Design the lower length of a two-part telescopic handle for a hand hoist, 3,000 a year. Its foot slides over a 28.5 mm steel stub, 128.5 mm long, and has a 42 mm flange joined round it that reaches 2.5 mm below the foot; its top takes a guide sleeve that stands 10 mm proud, and a 28.2 mm plug on the inner tube slides inside it between stub and sleeve. The closed handle, with another 34 mm of end fittings beyond the sleeve, has to stow within 750 mm, and the hand can push sideways with 740 N, 975 mm beyond the stub's tip, outdoors in all weathers.

The worst bending is at the stub's tip: 740 N × 975 mm = 722 N m. A tube of 33.7 × 2.3 mm has a section modulus of 1,668 mm³, so it sees about 430 MPa. Mild steel would stay bent, so the tube is 42CrMo4, quenched and tempered.

It is cold drawn, because the 29.1 mm bore is a sliding fit for both stub and plug and then needs no machining. At 616 mm, the closed handle comes to 663 mm with its fittings.

The flange and sleeve are welded on at the two ends, where the tube carries almost no bending. Welding comes before heat treatment, and the whole is then zinc plated as one.

A shallow ring, 0.2 mm deep, is turned round the outside 517 mm from the foot.

The part in FreeCAD (millimetres):

```python
"""Outer tube."""

import FreeCAD as App
import Part
from FreeCAD import Vector

SHOULDER = 31.5
STUB_ROOT = 2.5
OUTER_D = 33.7
OUTER_WALL = 2.3
SEAM = 551
OUTER_END = 650
OUTER_AT, OUTER_BORE = SHOULDER + STUB_ROOT, OUTER_D - 2 * OUTER_WALL  # it ends inside the flange, which is welded on from below
SEAM_R, SEAM_DEPTH = 1.5, 0.2

OUTER_LENGTH = OUTER_END - OUTER_AT

seam = Part.makeTorus(OUTER_D / 2 + SEAM_R - SEAM_DEPTH, SEAM_R, Vector(0, 0, SEAM - OUTER_AT))

tube = Part.makeCylinder(OUTER_D / 2, OUTER_LENGTH)
bore = Part.makeCylinder(OUTER_BORE / 2, OUTER_LENGTH)

result = tube.cut(bore).cut(seam)
Part.show(result)
```
